This part carries a servo motor on a gear case and holds its front bearing, brake and oil seal. Measured from the joint with the motor housing (z = 0), it centres in a 91 mm register 6.5 mm deep, with a 3 mm dowel at (48.5, 0); four M5 screws at (±46.5, ±20) reach 8 mm past the joint. A 78 mm brake seats at z = 33 and extends back through the joint; three M4 screws on a 69 mm circle, from 90°, reach 7 mm past its seat, and its pilot closes the bearing seat and clamps the outer ring through a 0.5 mm shim. The 47 × 14 mm bearing starts at z = 36 and brings 1,320 N radially and 342 N of thrust either way. The gear case meets z = 57: 80 mm pilot, 3 mm high, four M6 bolts with washers on a 100 mm circle, from 45°. A 35 × 7 mm seal keeps out hot oil. We need 2,000 a year.

Bearing, seal, brake and both pilots must share one axis, so one piece carries them all. At 2,000 a year a gravity die casting in A356 saves most of the cutting; the fits are then turned. Two slides form the neck, which is trapped between lugs and flange.

The brake room is bored to 82 mm inside an 89 mm neck, which leaves 3.5 mm of wall. The bearing seat is 46.98 mm, so the ring sits tight when cold. Peak load presses it with only 1,320 / (47 × 14) = 2 MPa. Aluminium outgrows the steel ring by 47 × 9.5 × 10⁻⁶ = 0.00045 mm per kelvin, so the 0.02 mm of interference is gone about 45 K above room temperature; from there the clamp of the brake's pilot holds the ring. A shoulder at z = 50 takes thrust toward the gear case. The hub round the seat has at least 5 mm of wall.

The flange is 7.5 mm thick and 95 mm square, with clipped corners that leave about 5 mm outside the bolt holes. The neck is relieved by 1 mm beside each hole, so that an M6 washer lies flat. O-ring grooves seal the spigot and the flange face. The lugs are 12 mm long and tapped M5.

The model, in CadQuery:

```python
"""Front shield."""

import math
import cadquery as cq

LEAD_IN = 0.5  # chamfer on bores and spigots
EDGE_BREAK = 0.4  # chamfer on the cut edges of castings that a hand or a lead meets
PRESS = 0.03  # interference of pressed seats
DRAFT = 1.5
CAST_R, FOOT_R = 2, 1.5  # inside corners of the castings
TAP_DRILL = {3: 2.5, 4: 3.3, 5: 4.2, 16: 14.5}
DOWEL_D = 3
DOWEL_HOLE = 5
HOUSING_D = 100
RIB_ACROSS, RIB_W, RIB_R, RIB_ROOT_R = 103, 60, 3, 5
TIE_X = 46.5
TIE_Y = 20
TIE_SCREW = 5
REGISTER_D = 91
JOINT_DOWEL = (48.5, 0)
SPIGOT_L, SPIGOT_BORE, SPIGOT_D = 6, 82, REGISTER_D - 0.1
RING_GROOVE_D = 88.7
RING_GROOVE_W = 2
BAND_L, FRONT_LUG_L, LUG_EDGE_R, NECK_D, NECK_FROM, NECK_ROOT_R = 8.5, 12, 2.5, 89, 13, 1
BAND_EDGE_R, BAND_FOOT_R = 5, 5  # the band blends into the neck
FRONT_L, FLANGE_T, FLANGE_W, FLANGE_CLIP = 57, 7.5, 95, 11.5
BOLT_CIRCLE, BOLT_HOLE = 100, 7  # IEC 60072 flange F100
BOLT_SEAT_D, BOLT_RELIEF_R, BOLT_RELIEF_L = 13, 25, 12  # the neck is relieved by 1 beside each hole, for an ISO 7089 M6 washer
PILOT_D, PILOT_L = 80, 3  # IEC 60072 flange F100
FLANGE_GROOVE_D = 83
FLANGE_GROOVE_W = 2.7
FLANGE_GROOVE_DEEP = 1.5
BRAKE_SEAT, FRONT_CORE_D, FRONT_HUB_D, BRAKE_BOSS_R = 33, 80, 57, 5
FRONT_BEARING_Z, BEARING_RELIEF_D, BEARING_RELIEF_L, SEAL_LIP_D = 36, 40, 1, 31
FLANGE_BACK = FRONT_L - FLANGE_T
FRONT_BEARING = (20, 47, 14, 28.6)
FIXED_FIT = 0.02
FRONT_SEAT_D = FRONT_BEARING[1] - FIXED_FIT
SEAL_OD, SEAL_W = 35, 7
BRAKE_L = 23
BRAKE_RING_R = 34.5
MOUNT_FROM = 90
MOUNT_SCREW = 4
MOUNT_SCREW_L = 30
TAPER = math.tan(math.radians(DRAFT))


def polar(radius, angle):
    return radius * math.cos(math.radians(angle)), radius * math.sin(math.radians(angle))


def circle_of(radius, count, first=0):
    return [polar(radius, first + k * 360 / count) for k in range(count)]


TIES = [(sx * TIE_X, sy * TIE_Y) for sx, sy in ((1, 1), (-1, 1), (-1, -1), (1, -1))]
BOLTS = circle_of(BOLT_CIRCLE / 2, 4, 45)
BOLT_RELIEFS = circle_of((BOLT_CIRCLE - BOLT_SEAT_D) / 2 + BOLT_RELIEF_R, 4, 45)
MOUNTS = circle_of(BRAKE_RING_R, 3, MOUNT_FROM)


def turned(points):
    """A solid of revolution about Z, from the (radius, z) points of half a section."""
    return cq.Workplane("XZ").polyline(points).close().revolve(360, (0, 0, 0), (0, 1, 0))


def tapped(size, thread, drilled):
    """A blind tapped hole that goes up from z = 0, with the drill's point."""
    r = TAP_DRILL[size] / 2
    return turned([(0, 0), (size / 2, 0), (size / 2, thread), (r, thread), (r, drilled), (0, drilled + 0.6 * r)])


def depths(engaged, pitch):
    """Tapped and drilled depth for a screw that goes in so far."""
    thread = math.ceil(2 * (engaged + 1.5 * pitch)) / 2
    return thread, thread + math.ceil(4 * pitch) / 2


MOUNT_TAP = depths(MOUNT_SCREW_L - BRAKE_L, 0.7)


def housing_band(across, height):
    """A round with a flat rib on each side."""
    band = cq.Workplane("XY").circle(HOUSING_D / 2).extrude(height)
    band = band.union(cq.Workplane("XY").rect(across, RIB_W).extrude(height))

    def on_rib_side(e):
        return abs(abs(e.Center().y) - RIB_W / 2) < 1e-3

    band = band.edges("|Z").filter(lambda e: on_rib_side(e) and abs(e.Center().x) < across / 2 - 1e-3).fillet(RIB_ROOT_R)
    return band.edges("|Z").filter(lambda e: on_rib_side(e) and abs(e.Center().x) > across / 2 - 1e-3).fillet(RIB_R)


def spigot(way):
    """Outline of a shield's spigot from the joint face to its tip, with the O-ring's groove; way: 1 toward +z, -1 toward -z."""
    r, groove, a, b = SPIGOT_D / 2, RING_GROOVE_D / 2, (SPIGOT_L - RING_GROOVE_W) / 2, (SPIGOT_L + RING_GROOVE_W) / 2
    return [(x, way * z) for x, z in [(r, 0), (r, a), (groove, a), (groove, b), (r, b), (r, SPIGOT_L - LEAD_IN), (r - LEAD_IN, SPIGOT_L)]]


def flange_outline():
    return (
        cq.Sketch()
        .rect(FLANGE_W, FLANGE_W)
        .vertices()
        .chamfer(FLANGE_CLIP)
        .reset()
        .vertices()
        .fillet(3)
        .reset()
    )


def front_neck():
    """Band, lugs and neck of the front shield as cast, from the joint face to the flange."""
    spread = RIB_ACROSS / 2 * math.tan(math.radians(1))  # the lugs widen by 1 degree toward the axis
    middle = (
        cq.Sketch()
        .rect(RIB_W + 2 * spread, 2 * (FRONT_LUG_L + spread))
        .vertices()
        .fillet(LUG_EDGE_R + 0.5 + spread)
        .reset()
    )
    lug = (
        cq.Workplane("YZ")
        .placeSketch(middle)
        .extrude(RIB_ACROSS / 2, taper=1)
        .faces(">X")
        .edges()
        .fillet(LUG_EDGE_R)
        .mirror("YZ", union=True)
    )
    neck = turned([(0, 0), (HOUSING_D / 2, 0), (HOUSING_D / 2, BAND_L), (NECK_D / 2, NECK_FROM), (NECK_D / 2, FLANGE_BACK), (0, FLANGE_BACK)])
    neck = neck.edges("%CIRCLE").filter(lambda e: abs(e.Center().z - BAND_L) < 1e-3).fillet(BAND_EDGE_R)
    neck = neck.edges("%CIRCLE").filter(lambda e: abs(e.Center().z - NECK_FROM) < 1e-3).fillet(BAND_FOOT_R)
    below = (
        cq.Workplane("XY")
        .box(2 * RIB_ACROSS, 2 * RIB_ACROSS, 2 * FRONT_LUG_L, centered=(True, True, False))
        .translate((0, 0, -2 * FRONT_LUG_L))
    )
    return neck.union(lug).union(housing_band(RIB_ACROSS - 5, BAND_L - BAND_EDGE_R / 2)).cut(below)


def front_flange():
    """The drafted flange, with its rim and its bolt holes chamfered on both faces."""
    return (
        cq.Workplane("XY")
        .placeSketch(flange_outline())
        .extrude(FLANGE_T, taper=DRAFT)
        .cut(cq.Workplane("XY").pushPoints(BOLTS).circle(BOLT_HOLE / 2).extrude(FLANGE_T))
        .faces("<Z or >Z")
        .edges()
        .chamfer(EDGE_BREAK)
    )


def front_room():
    """The room for the brake in the front shield as cast, round the bearing hub and three screw bosses."""
    wall = [(FRONT_CORE_D / 2 - (z + SPIGOT_L) * TAPER, z) for z in (-SPIGOT_L, FLANGE_BACK)]
    hub = [(FRONT_HUB_D / 2 + (z - BRAKE_SEAT) * TAPER, z) for z in (FLANGE_BACK, BRAKE_SEAT)]
    room = turned([*wall, *hub, (0, BRAKE_SEAT), (0, -SPIGOT_L)]).edges(">Z and %CIRCLE").fillet(CAST_R)

    height = FLANGE_BACK - BRAKE_SEAT
    boss = (
        cq.Workplane("XY", origin=(BRAKE_RING_R, 0, BRAKE_SEAT))
        .rect(20, 2 * BRAKE_BOSS_R)
        .workplane(offset=height)
        .rect(20 + 2 * height * TAPER, 2 * (BRAKE_BOSS_R + height * TAPER))
        .loft()
    )
    for k in range(3):
        room = room.cut(boss.rotate((0, 0, 0), (0, 0, 1), MOUNT_FROM + k * 120))

    def at_boss_foot(e):
        """Where a boss meets the wall or the hub."""
        if e.geomType() == "CIRCLE":
            return abs(e.Center().z - BRAKE_SEAT) < 1e-3 and e.radius() > BRAKE_RING_R
        return e.geomType() != "LINE" and e.Center().z > BRAKE_SEAT + 1

    return room.edges().filter(at_boss_foot).fillet(FOOT_R)


FRONT_END = FRONT_L + PILOT_L
BEARING_SHOULDER = FRONT_BEARING_Z + FRONT_BEARING[2]
SEAL_SEAT = FRONT_END - SEAL_W - 0.5

bore, pilot, root = FRONT_SEAT_D / 2, PILOT_D / 2, NECK_D / 2
shield = front_neck().union(front_flange().translate((0, 0, FLANGE_BACK)))
shield = (
    shield.edges("%CIRCLE")
    .filter(lambda e: abs(e.radius() - root) < 1e-4 and abs(e.Center().z - FLANGE_BACK) < 1e-4)
    .fillet(NECK_ROOT_R)
)
shield = shield.union(turned([(0, 0), *spigot(-1), (0, -SPIGOT_L)]))
shield = shield.union(turned([(0, FRONT_L), (pilot, FRONT_L), (pilot, FRONT_END - LEAD_IN), (pilot - LEAD_IN, FRONT_END), (0, FRONT_END)]))
shield = shield.cut(front_room())
shield = shield.cut(turned([
    (0, -SPIGOT_L), (SPIGOT_BORE / 2 + LEAD_IN, -SPIGOT_L), (SPIGOT_BORE / 2, LEAD_IN - SPIGOT_L), (SPIGOT_BORE / 2, BRAKE_SEAT), (bore + LEAD_IN, BRAKE_SEAT), (bore, BRAKE_SEAT + LEAD_IN),
    (bore, BEARING_SHOULDER), (BEARING_RELIEF_D / 2, BEARING_SHOULDER), (BEARING_RELIEF_D / 2, BEARING_SHOULDER + BEARING_RELIEF_L),
    (SEAL_LIP_D / 2, BEARING_SHOULDER + BEARING_RELIEF_L), (SEAL_LIP_D / 2, SEAL_SEAT), (SEAL_OD / 2, SEAL_SEAT),
    (SEAL_OD / 2, FRONT_END - 2 * LEAD_IN), (SEAL_OD / 2 + 0.3, FRONT_END), (0, FRONT_END),
]))
shield = shield.cut(
    cq.Workplane("XY", origin=(0, 0, FRONT_L))
    .circle(FLANGE_GROOVE_D / 2 + FLANGE_GROOVE_W)
    .circle(FLANGE_GROOVE_D / 2)
    .extrude(-FLANGE_GROOVE_DEEP)
)
shield = shield.cut(
    cq.Workplane("XY", origin=(0, 0, FLANGE_BACK))
    .pushPoints(BOLT_RELIEFS)
    .circle(BOLT_RELIEF_R)
    .extrude(-BOLT_RELIEF_L)
)
shield = shield.cut(cq.Workplane("XY").pushPoints(TIES).circle(TIE_SCREW / 2).extrude(FRONT_LUG_L + 1))
shield = shield.cut(cq.Workplane("XY").pushPoints([JOINT_DOWEL]).circle((DOWEL_D - PRESS) / 2).extrude(DOWEL_HOLE))
for x, y in MOUNTS:
    shield = shield.cut(tapped(MOUNT_SCREW, *MOUNT_TAP).translate((x, y, BRAKE_SEAT)))

result = shield
```
